A cover is needed for the underside of a small pneumatic cylinder body, to keep dirt and fingers off a retaining ring and a plug whose knob ends 0.7 mm inside the joint face. The body measures 32 × 24 mm, with a channel 9.6 mm wide and 0.75 mm deep down the middle of each long side that an adapter strip must pass, and offers M1.6 threads 3.6 mm deep at x = ±12, y = ±8.6 mm from its centre. Two 4 mm round switches and their leads come out at x = 13.4, y = ±3 mm; the cover carries no air pressure, nothing may stand out below it, and 800 are made a year.

With no pressure to hold, 1.2 mm of 6061 sheet is enough, laser cut and hard anodised. The thickness is set by the screws: an M1.6 countersunk head is 1 mm high and lies 0.1 mm under the face.

The outline stands 0.25 mm inside the body's outer sides and the floors of its two channels, so a small shift toward an adapter does not hold it off the body. The channels' flanks have the same margin: the plate's cut-outs are 10.1 mm wide, 0.25 mm more a side than the channels, because at 9.6 mm even a small shift along the long sides would put an edge in the adapter strip's way. A notch 11 mm wide and 4.8 mm deep in the right edge opens both switch slots, so a switch slides in and out with the cover in place. The 2.2 mm screw holes give 0.3 mm of play a side before the countersinks centre the heads. An M1.6 × 4 screw then reaches 2.9 mm into the body.

The model, in build123d:

```python
"""Base plate."""

from math import radians, tan
from build123d import *

SUNK_HEAD = {1.6: (3, 1), 2: (3.8, 1.2)}  # diameter and height of countersunk heads, ISO 7046 and ISO 14581
EDGE = 0.15  # edge break
WIDTH, DEPTH = 32, 24
CORNER = 0.25
CHANNEL_W, CHANNEL_DEPTH = 9.6, 0.75  # for the adapter's centring strip
BASE_T, BASE_INSET = 1.2, 0.25
BASE_SCREW = 1.6
BASE_SCREW_X, BASE_SCREW_Y = 12, 8.6
BASE_HOLE, BASE_SCREW_SUNK = 2.2, 0.1  # the heads stay under the face
BASE_NOTCH_W, BASE_NOTCH_DEPTH = 11, 4.8  # lets the switches and their leads into the slots
BASE_SINK_D = BASE_SCREW + 2 * (SUNK_HEAD[BASE_SCREW][1] + BASE_SCREW_SUNK)
BASE_SCREWS = [(i * BASE_SCREW_X, j * BASE_SCREW_Y) for i, j in ((-1, -1), (1, -1), (1, 1), (-1, 1))]
STANDING = (Align.CENTER, Align.CENTER, Align.MIN)
HANGING = (Align.CENTER, Align.CENTER, Align.MAX)
DOWN = (0, 0, -1)


def facing(normal, *points):
    """Places for holes in a face that looks along normal."""
    return Locations(*[Plane(origin=p, z_dir=normal).location for p in points])


def hole(d, depth, mouth=0.0, angle=45):
    """A hole at each current place, with a chamfer of width mouth at angle to its axis."""
    Cylinder(d / 2, depth, align=HANGING, mode=Mode.SUBTRACT)
    if mouth:
        Cone(d / 2, d / 2 + mouth, mouth / tan(radians(angle)), align=HANGING, mode=Mode.SUBTRACT)


def housing_outline(inset=0.0):
    """Plan of base plate, body and head: a rectangle with a channel in each long side."""
    with BuildSketch() as plan:
        Rectangle(WIDTH - 2 * inset, DEPTH - 2 * inset)
        chamfer(plan.vertices(), CORNER)
        with Locations((0, -DEPTH / 2), (0, DEPTH / 2)):
            Rectangle(CHANNEL_W + 2 * inset, 2 * (CHANNEL_DEPTH + inset), mode=Mode.SUBTRACT)
        if not inset:
            rows = plan.vertices().filter_by_position(Axis.X, -CHANNEL_W, CHANNEL_W).group_by(Axis.Y)
            chamfer(rows[0] + rows[-1], EDGE)
    return plan.sketch


with BuildPart() as plate:
    extrude(housing_outline(BASE_INSET), BASE_T)
    with Locations((WIDTH / 2 - BASE_INSET, 0, 0)):
        Box(2 * BASE_NOTCH_DEPTH, BASE_NOTCH_W, BASE_T, align=STANDING, mode=Mode.SUBTRACT)
    with facing(DOWN, *[(x, y, 0) for x, y in BASE_SCREWS]):
        hole(BASE_HOLE, BASE_T, (BASE_SINK_D - BASE_HOLE) / 2)

result = plate.part
```
